A headlamp rides on the right side of a panning sewer camera, and this part joins the two. Datum: pan axis at the height of the lens; x along the view, y left, z up; mm.

- Camera housing: flat side at y −36; M4 threads at x −25 and −38, z −9; 6 mm wire port at x −16, z −9.
- Lamp cup: screws in from the front at x 3, y −57.5, z −9; M20 x 1, 7 long, body 42 across. The lamp's socket, 11 across, reaches back to x −14, and its wires go on to the port.
- Room while panning: a tower stands 86 behind the pan axis; laser housings hang down to z 28.5; the head's floor is at z −35.
- 10 W of heat; 0.5 bar of gas inside; water outside.
- Forty right-hand pieces a year.

The lamp's heat and its wires both have to get through a sealed joint. A solid block of 6061-T6 conducts the heat, and two meeting bores make the wire way, so I mill it; no seam can leak.

The block is 59 mm long, 33 mm wide and 56 mm high, and ends at z 28, just under the lasers. A square rear corner at x −56, y −69 would swing on a radius of 89 mm and strike the tower. Cut off by 12 mm at 45°, it swings on 82 mm.

Behind the M20 × 1 thread a 12 mm bore runs back to x −19, which leaves 5 mm behind the socket for the wires. It meets the 6 mm port, whose mouth has an O-ring recess.

Two M4 screws come from outside. Their heads sit 23 mm deep, so that only 10 mm of metal lie under them. Five grooves, 5 mm deep, add cooling surface on the outer face; they leave out the band where the screw holes are. A second front thread, M8 × 1, takes a plug.

The model, in CadQuery:

```python
"""Right lamp holder."""

import math
import cadquery as cq

CLEAR = {2.5: 2.9, 3: 3.4, 4: 4.5, 5: 5.5, 6: 6.6, 8: 8.5}
HEAD_SEAT = {3: 6.5, 4: 8, 5: 10, 6: 11}
DRILL_POINT = 140
THIN_DEEP = 1.15

CAMERA_Y = 36
HOLDER_FRONT, HOLDER_Y, HOLDER_Z, LAMP_AT, HOLDER_PLUG = 3, 69, 28, (57.5, -9), (50, 19)
HOLDER_PLAN = [(HOLDER_FRONT, CAMERA_Y), (HOLDER_FRONT, HOLDER_Y), (-44, HOLDER_Y), (-56, 57), (-56, CAMERA_Y)]
HOLDER_SCREWS, HOLDER_SEAT, LAMP_PORT, HOLDER_FINS = [(-25, LAMP_AT[1]), (-38, LAMP_AT[1])], 46, (-16, LAMP_AT[1]), (-23, 5, 11, 17, 23)
CUP_THREAD = 20
LAMP_ROOM = (12, 44)
FIN_SLOT = 3.2


def tapped(spot, size, depth, pitch):
    """A blind thread in the front face, drilled 1.6 pitches deeper than it is tapped."""
    r, drill = size / 2, (size - pitch) / 2
    end = depth + 1.6 * pitch
    tip = end + drill / math.tan(math.radians(DRILL_POINT / 2))
    return (
        cq.Workplane("XY", origin=(HOLDER_FRONT, *spot))
        .polyline([(0, 0), (0, r), (-depth, r), (-depth, drill), (-end, drill), (-tip, 0)])
        .close()
        .revolve(360, (0, 0), (1, 0))
    )


def make_left_lamp_holder():
    holder = (
        cq.Workplane("XY")
        .workplane(offset=-HOLDER_Z)
        .polyline(HOLDER_PLAN)
        .close()
        .extrude(2 * HOLDER_Z)
    )
    fins = (
        cq.Workplane("YZ", origin=(-60, 0, 0))
        .pushPoints([(HOLDER_Y - 2.5, z) for z in HOLDER_FINS])
        .rect(5, FIN_SLOT)
        .extrude(70)
    )
    holder = holder.cut(fins)

    front = cq.Workplane("YZ", origin=(HOLDER_FRONT, 0, 0))
    lamp_room = front.center(*LAMP_AT).circle(LAMP_ROOM[0] / 2).extrude(-(HOLDER_FRONT - LAMP_PORT[0] + 3))
    holder = (
        holder.cut(tapped(LAMP_AT, CUP_THREAD, 8.5, pitch=1))
        .cut(lamp_room)
        .cut(tapped(HOLDER_PLUG, 8, 8, pitch=1))
    )

    port = cq.Workplane("XZ", origin=(0, CAMERA_Y, 0)).center(*LAMP_PORT)
    holder = holder.cut(port.circle(6 / 2).extrude(-(LAMP_AT[0] - CAMERA_Y)))
    holder = holder.cut(port.circle(10 / 2).extrude(-THIN_DEEP))

    screws = cq.Workplane("XZ", origin=(0, HOLDER_Y, 0)).pushPoints(HOLDER_SCREWS)
    holder = holder.cut(screws.circle(HEAD_SEAT[4] / 2).extrude(HOLDER_Y - HOLDER_SEAT))
    screws = cq.Workplane("XZ", origin=(0, HOLDER_SEAT, 0)).pushPoints(HOLDER_SCREWS)
    return holder.cut(screws.circle(CLEAR[4] / 2).extrude(HOLDER_SEAT - CAMERA_Y))


result = make_left_lamp_holder().mirror("XZ")
```
